A pair of spur gears in a robot's wrist runs in grease under a screwed aluminium cover, and this part seals the joint. Taking the larger gear's axis as datum, the gear room has a radius of 57 mm there and 39 mm round a second axis 90 mm away, joined by straight tangents. Outside that outline the cover has a seat 3.3 mm wide and 0.8 mm deep, open toward the gears; the cover's screw holes begin 4.2 mm outside the outline. The cover must still close metal to metal. Coolant mist attacks from outside, and the wrist reaches 60 °C. There are two such covers on each robot, so 80 a year.

Grease on one side and coolant on the other call for NBR, which stands both at 60 °C.

It is a flat ring, 1 mm thick. The seat is 0.8 mm deep, so closing the cover squeezes the rubber by a fifth, and the metal faces set the limit. No one can overtighten it.

The inside follows the gear room, and the band is 3 mm wide. That leaves 0.3 mm to the seat's outer wall, and the rubber can also bulge inward, where the seat is open. Its outer edge stays 1.2 mm short of the screw holes, so the seal is unbroken and needs no holes of its own.

At 80 a year I have it laser cut from sheet. A closed pear-shaped ring costs no more to cut than a round one, and there is no die to buy.

The part in CadQuery (millimetres):

```python
"""Wrist gasket."""

import math
import cadquery as cq

CROSS_X = -90
GEAR_ROOM, GASKET_W, GASKET_T = (57, 39), 3, 1  # radii of the gear room round the larger and the smaller gear; the gasket's width and thickness


def polar(radius, angle):
    return radius * math.cos(math.radians(angle)), radius * math.sin(math.radians(angle))


def pear(front, rear, plane):
    """The outline round the larger gear, at the origin, and the smaller one, at CROSS_X."""
    lean = 90 + math.degrees(math.asin((front - rear) / -CROSS_X))
    (ax, ay), (bx, by) = polar(front, lean), polar(rear, lean)
    return (
        cq.Workplane(plane)
        .moveTo(ax, -ay)
        .threePointArc((front, 0), (ax, ay))
        .lineTo(bx + CROSS_X, by)
        .threePointArc((CROSS_X - rear, 0), (bx + CROSS_X, -by))
        .close()
    )


def make_wrist_gasket():
    gasket = pear(*[r + GASKET_W for r in GEAR_ROOM], "XY").extrude(GASKET_T)
    return gasket.cut(pear(*GEAR_ROOM, "XY").extrude(GASKET_T))


result = make_wrist_gasket()
```
